- Top of a folding laptop stand. It carries a laptop of up to 350 × 235 mm, tilted up to 30° toward the user: 80 N spread, or 70 N on the rear edge, both legs bearing.
- Datum: x toward the user from the leg pivots' axis, y from the centreline, z from the top's underside.
- Two leg brackets bolt underneath, each bearing over x ±35, |y| 157 to 193. M4 flush studs, clinched into 4 mm holes, hold them: (±25, ±186) and (0, ±168).
- Folded legs reach x = -229.5. Their outer links pass beside the top from |y| = 211.3.
- Two 60 mm fans blow up from (-110, ±48); their cover hangs on standoffs, clinched into 4.2 mm holes at (-135 and -85, ±73).
- A mouse platform's steel strip, 38 × 2 mm, lies on either side edge and steps down through the top at 50°, centred at x = -80, 25.5 mm in from the edge. It is swung in from upright.
- Indoors, against bare wrists. 100,000 a year; coil up to 350 mm wide.

The top rests on two brackets near its front, so bending behind them sets the thickness. Counting only 2 × 36 mm of sheet, 70 N on the rear edge gives 70 × 194 / 75 = 180 MPa at 2.5 mm. Aluminium 5052-H32 typically yields at about 190 MPa.

It is stamped in a progressive die and powder coated. The blank is about 282 mm wide, so it fits the coil.

The sheet measures 419 × 264 mm. That leaves 1.8 mm to the outer links at each side, and the rear edge ends level with the folded legs. The front turns up into a lip 15.5 mm above the surface, which stops the laptop. The lip then turns outward, so wrists meet a top 8 mm wide. Its ends are rounded to 2 mm. But the sheet's 2.5 mm edge then faces the user, and square, sheared corners would press on a bare wrist along the lip's whole length. Both corners therefore have a 1 mm radius, coined in the die, which leaves 0.5 mm flat between them. The radius runs on round the sheet's whole outline, since stopping it at the lip's ends would leave a step there.

Twelve radial slots lie over each fan, and 64 holes of 4 mm vent the rest. The strip fills about 4.7 mm of its opening; the 40 × 8 mm slots leave room to swing it in.

The part in CadQuery (millimetres):

```python
"""Tray."""

import cadquery as cq

SPLIT_Y = 196  # where each leg bracket meets its leg; the leg's upper link runs under the tray's edge, and stops against the tray both ways
TRAY_W, TRAY_D, TRAY_T, TRAY_R = 419, 264, 2.5, 6
TRAY_FRONT = 35
LIP_H = 18
LIP_RETURN = 5.5
BEND_R = 2.5
LIP_R = 2  # its pointed ends are rounded, so that they don't cut
EDGE_R = 1  # coined on both corners of the sheet's edge, which faces bare wrists at the lip
SLOT_X, SLOT_IN, SLOT_L, SLOT_W, SLOT_R = -80, 25.5, 40, 8, 1.25
STUD_D = 4
STUD_X = 25
STUD_OUTER = 10
STUD_INNER = 28
HUB_STUDS = [(-STUD_X, STUD_OUTER), (STUD_X, STUD_OUTER), (0, STUD_INNER)]
STUDS = [(x, side * (SPLIT_Y - inward)) for side in (-1, 1) for x, inward in HUB_STUDS]
FAN_X = -110
FAN_Y = 48
FAN_HOLES = 50
GRILLE_SLOTS, GRILLE_R, GRILLE_L, GRILLE_W = 12, 21, 16, 4
VENT_D, VENT_PITCH, VENT_COUNT, VENT_ROWS = 4, 14, 16, (-58, -48, 48, 58)
STANDOFF_D = 4.2
FIXINGS = [(x * FAN_HOLES / 2, y * (FAN_Y + FAN_HOLES / 2)) for x in (-1, 1) for y in (-1, 1)]


def grilles():
    """A ring of slots over each fan."""
    ring = (
        cq.Workplane("XY")
        .polarArray(GRILLE_R, 0, 360, GRILLE_SLOTS)
        .slot2D(GRILLE_L, GRILLE_W)
        .extrude(TRAY_T)
    )
    return ring.translate((0, -FAN_Y, 0)).union(ring.translate((0, FAN_Y, 0)))


rear, inner, outer = TRAY_FRONT - TRAY_D, TRAY_FRONT - TRAY_T, TRAY_FRONT + LIP_RETURN
bend = BEND_R + TRAY_T
tray = (
    cq.Workplane("XZ")
    .moveTo(rear, 0)
    .lineTo(TRAY_FRONT - bend, 0)
    .tangentArcPoint((TRAY_FRONT, bend), relative=False)
    .lineTo(TRAY_FRONT, LIP_H - bend)
    .tangentArcPoint((TRAY_FRONT + BEND_R, LIP_H - TRAY_T), relative=False)
    .lineTo(outer, LIP_H - TRAY_T)
    .lineTo(outer, LIP_H)
    .lineTo(inner + bend, LIP_H)
    .tangentArcPoint((inner, LIP_H - bend), relative=False)
    .lineTo(inner, bend)
    .tangentArcPoint((inner - BEND_R, TRAY_T), relative=False)
    .lineTo(rear, TRAY_T)
    .close()
    .extrude(TRAY_W / 2, both=True)
)
tray = tray.edges("|Z").edges("<X").fillet(TRAY_R)
tray = tray.edges("|Z").edges(">X").fillet(LIP_R)
tray = tray.edges("|Y").edges(">X").fillet(EDGE_R)  # follows the smooth outline all the way round

slots = (
    cq.Workplane("XY")
    .pushPoints([(SLOT_X, side * (TRAY_W / 2 - SLOT_IN)) for side in (-1, 1)])
    .rect(SLOT_L, SLOT_W)
    .extrude(TRAY_T)
    .edges("|Z")
    .fillet(SLOT_R)
)
studs = cq.Workplane("XY").pushPoints(STUDS).circle(STUD_D / 2).extrude(TRAY_T)
standoffs = cq.Workplane("XY", origin=(FAN_X, 0, 0)).pushPoints(FIXINGS).circle(STANDOFF_D / 2).extrude(TRAY_T)
vents = (
    cq.Workplane("XY", origin=(FAN_X, 0, 0))
    .pushPoints([(x, (i - (VENT_COUNT - 1) / 2) * VENT_PITCH) for x in VENT_ROWS for i in range(VENT_COUNT)])
    .circle(VENT_D / 2)
    .extrude(TRAY_T)
)

result = (
    tray.cut(slots)
    .cut(studs)
    .cut(grilles().translate((FAN_X, 0, 0)))
    .cut(standoffs)
    .cut(vents)
)
```
